- Holds a 19 mm welding cable out to one side of a wire feeder on a moving robot arm, so that the cable's loop stays clear of it.
- It is fixed on top of a steel rail, 84 wide, whose top is flat for 36 mm on each side of the centreline. Two M5 screws with nuts stand 22 on each side of that line.
- The cable passes upright, 116 from the centreline, through a rubber grommet made for a 26 mm hole in 3 mm sheet.
- The rail ends 19 behind the screws. The feeder's mounts begin 45 in front of them.
- The cable pulls with up to 50 N, up or down, as the arm brakes.
- Shop air with spatter.
- Needed: 600 a year.

A flat strip is enough. Pulling down, the cable's 50 N acts 80 mm beyond the flat of the rail, which makes 4.0 N m. A section 36 x 3 has a modulus of 54 mm³, so it sees 74 MPa. Pulling up, it acts 94 mm from the nearer screw, whose hole leaves 30.5 mm of width, and makes 103 MPa. Both are well within S235. The grommet asks for 3 mm sheet in any case.

The strip is 184 long. One end is level with the rail's far side, so both screws sit on a full bearing face. The other ends 13 mm beyond the 26 mm eye. At 36 wide it leaves 5 mm of steel on each side of the eye, and stays within the rail's end and clear of the feeder's mounts.

The two screw holes are 5.5. Corners have a radius of 5, since cables and hands pass close by. It is laser-cut and needs no bending.

CAD program (FreeCAD, mm):

```python
"""Cable strap."""

import FreeCAD as App
import Part
from FreeCAD import Vector

CLEARANCE = {3: 3.4, 4: 4.5, 5: 5.5, 6: 6.6, 8: 9, 10: 11, 12: 13.5, 16: 18}

SHEET_T = 3
RAIL_W = 84
STRAP_W, STRAP_L, STRAP_EYE_Y, STRAP_EYE = 36, 184, 116, 26
STRAP_BOLTS, STRAP_BOLT_D = ((0, -22), (0, 22)), 5

strap = Part.makeBox(STRAP_W, STRAP_L, SHEET_T, Vector(-STRAP_W / 2, -RAIL_W / 2, 0))
corners = [e for e in strap.Edges if e.BoundBox.ZLength > SHEET_T / 2]
strap = strap.makeFillet(5, corners)

holes = [Part.makeCylinder(CLEARANCE[STRAP_BOLT_D] / 2, SHEET_T + 2, Vector(x, y, -1)) for x, y in STRAP_BOLTS]
holes.append(Part.makeCylinder(STRAP_EYE / 2, SHEET_T + 2, Vector(0, STRAP_EYE_Y, -1)))

result = strap.cut(holes)
Part.show(result)
```
